An energy chain needs a surface to lie on as a gantry bridge travels. Design that tray.

Datum: the tray's centre line, y = 0 at the middle of the gantry's side rails, z = 0 at the tops of the supporting pads.

- The chain is 95 mm wide and weighs about 2.5 kg/m with its leads. It runs at z = 36, and its lower run lies between y = 355 and 1,365.
- The chain's fixed foot is held by two M5 screws from above at y = 375, x = ±22.
- Pads at y = 100, 850 and 1,400 have M6 threads at x = ±56. Tubular spacers on them end at z = 33. On the side of the gantry's rail the pads run on past the tray. Under its other side crosses a guard post's welded arm, 60 mm wide with its top at z = 0, at y = 650 for the rear tray and y = 550 for the front one.
- Keep within x = ±90 and between y = 0 and 1,480, where a motor begins.

The chain passes at up to 1 m/s, day and night. Yearly need: 60.

Three supports leave a longest gap of 750 mm. A flat strip of 3 mm steel, 150 wide, would sag about 3 mm there under itself and the chain. Folding both long edges down raises its stiffness more than a hundredfold, and the sag falls below 0.1 mm. Turned down, the edges also leave the top free for the chain.

So it is a channel in 3 mm DC01, laser cut, folded twice and painted. It is 150 mm wide, which leaves 27 mm beside the chain on each side, and runs from y = 5 to 1,460, past all three supports. The heads of the M6 screws, 10 mm across, stand in those strips, so at y = 850 the chain passes them with only 3.5 mm to spare. The edges end at z = 3. Folded down to the level of the pads, one edge would meet the pads and the other the guard post's arm, with no gap, and a fold slightly too deep, or an arm welded slightly high, would hold the tray off its spacers. The 3 mm of air prevents that, and with edges this deep the tray is still over a hundred times as stiff as the flat strip.

The six mounting holes are 7.5 mm for M6, so the tray can be lined up with the chain. Under the chain's foot two 6.4 mm holes take pressed-in M5 nuts, because the underside is out of reach once the tray is down.

The part in OpenSCAD (millimetres):

```openscad
// Side chain tray.

$fn = 96;
eps = 0.01;

CLINCH_HOLE = 6.4;
GIRDER_TOP = 1202;
PAD_T = 12;
DECK = GIRDER_TOP + PAD_T;
MODULE_FEET = [-1400, -850, -100, 100, 850, 1400];
BRIDGE_GAP = 1000;
CHAIN_SCREWS = [[0, -22], [0, 22]];
Y_CHAIN_Z = 1250;
Y_CHAIN_FIXED = 125;
Y_TRAY_W = 150;
Y_TRAY_Y = [5, 1460];
Y_TRAY_SCREW = 56;
TRAY_T = 3;
TRAY_R = 3;
Y_TRAY_GAP = 3;  // the edges end so far above the pads and the guard post's arm
Y_TRAY_TOP = Y_CHAIN_Z - DECK;

module drilled(d, points, depth) {
    for (p = points)
        translate([p[0], p[1], p[2] - depth - eps])
            cylinder(d = d, h = depth + 2 * eps);
}

// A plate's outline from bottom to top, with its upper corners rounded.
module outline(width, bottom, top, radius) {
    hull() {
        translate([-width / 2, bottom])
            square([width, top - radius - bottom]);
        for (s = [-1, 1])
            translate([s * (width / 2 - radius), top - radius])
                circle(radius);
    }
}

// The section of bent sheet, open at the bottom.
module folded(width, bottom, top, thickness, radius) {
    difference() {
        outline(width, bottom, top, radius + thickness);
        outline(width - 2 * thickness, bottom - eps, top - thickness, radius);
    }
}

difference() {
    translate([0, Y_TRAY_Y[1], 0])
        rotate([90, 0, 0])
            linear_extrude(Y_TRAY_Y[1] - Y_TRAY_Y[0])
                folded(Y_TRAY_W, Y_TRAY_GAP, Y_TRAY_TOP, TRAY_T, TRAY_R);
    drilled(7.5, [for (s = [-1, 1], i = [3:5]) [s * Y_TRAY_SCREW, MODULE_FEET[i], Y_TRAY_TOP]], TRAY_T);
    drilled(CLINCH_HOLE, [for (c = CHAIN_SCREWS) [c[1], BRIDGE_GAP / 2 - Y_CHAIN_FIXED, Y_TRAY_TOP]], TRAY_T);
}
```
